A motor's rotor carries surface magnets under a glass bandage. At each end of the core a plate must support the bandage's edge and hold a ring that traps it. Lengths run outward from the core's end face.

- Shaft seat: 36.04 mm. At one end of the core a 39 mm shaft collar starts at 4 mm.
- Magnets: 73 mm outside diameter, alternating poles, ending 0.2 mm short of the plate.
- Bandage: 0.4 mm thick, to be led down from the magnets and under the ring without a sharp bend.
- Ring: non-magnetic stainless steel 304, bore 71.8 mm, 5.7 mm deep to an inner lip that stops on the plate's outer end. It is shrunk on.
- The plate must take balancing putty and keep it from being thrown off at 3,000 rpm.
- Axial room 12 mm. Rotor up to 120 °C. 6,000 a year.

Steel across the magnets' ends would short their flux from pole to pole, so the plate is aluminium, 6061-T6, turned from tube.

Its bore is 35.95 mm, 0.09 under the seat. Aluminium outgrows steel by 0.0004 mm/K at that size, so the press fit outlasts a 200 K rise. The bore is 4 mm long with its lead-ins and ends where the shaft's collar starts.

Outside, the rim starts at 73 mm, level with the magnets, and slopes to 71 mm over the next 2 mm. The bandage follows that slope and lies on the 71 mm collar, where its 0.4 mm fills the space under the ring. Beyond it a land of 71.89 mm, 1.5 mm long, gives the ring 0.09 mm of grip on metal, not on glass.

The outer face is recessed to 65 mm across. Putty goes in there, and the 3 mm collar round it holds it against the spin.

The model, in build123d:

```python
"""Rotor end plate."""

import math
from build123d import *

LEAD = 0.5  # lead-in chamfers
PRESS, SHRINK = 0.04, 0.09  # the shaft's seat over CORE_BORE, and the grip of the plate on it and of the ring on the plate
CORE_D = 67
CORE_BORE = 36
MAGNET_T = 3
ROTOR_D = CORE_D + 2 * MAGNET_T
BANDAGE_T = 0.4
END_T, END_L, COLLAR_D, COLLAR_BORE, COLLAR_FROM, COLLAR_LAND = 4, 8.5, 71, 65, 2.5, 1.5


def outline(*corners, plane=Plane.XY):
    """A closed sketch through corners (u, v), or (u, v, radius) where one is rounded."""
    with BuildSketch(plane) as sketch:
        with BuildLine():
            Polyline(*[c[:2] for c in corners], close=True)
        make_face()
        for radius in {c[2] for c in corners if len(c) == 3}:
            fillet([v for v in sketch.vertices() if any(c[2:] == (radius,) and math.dist(c[:2], (v.X, v.Y)) < 1e-4 for c in corners)], radius)
    return sketch.sketch


def section(*corners):
    """Half the section of a round piece, through corners (radius, z)."""
    return outline(*corners, plane=Plane.XZ)


def end_plate_cuts():
    bore, land = (CORE_BORE + PRESS - SHRINK) / 2, (COLLAR_D + SHRINK) / 2 + BANDAGE_T
    return {"collar": [(land - 0.3, END_L), (land, END_L - 0.3), (land, END_L - COLLAR_LAND), (COLLAR_D / 2, END_L - COLLAR_LAND - 1), (COLLAR_D / 2, COLLAR_FROM), (ROTOR_D / 2, LEAD), (ROTOR_D / 2, 0)],
            "bore": [(COLLAR_BORE / 2, END_L), (COLLAR_BORE / 2, END_T, 1), (bore + LEAD, END_T), (bore, END_T - LEAD), (bore, LEAD)],
            "lead-in": [(bore + LEAD, 0), (bore, LEAD)]}


collar, bore, lead_in = end_plate_cuts().values()
with BuildPart() as plate:
    revolve(section(*collar[::-1], *bore, lead_in[0]), Axis.Z)

result = plate.part
```
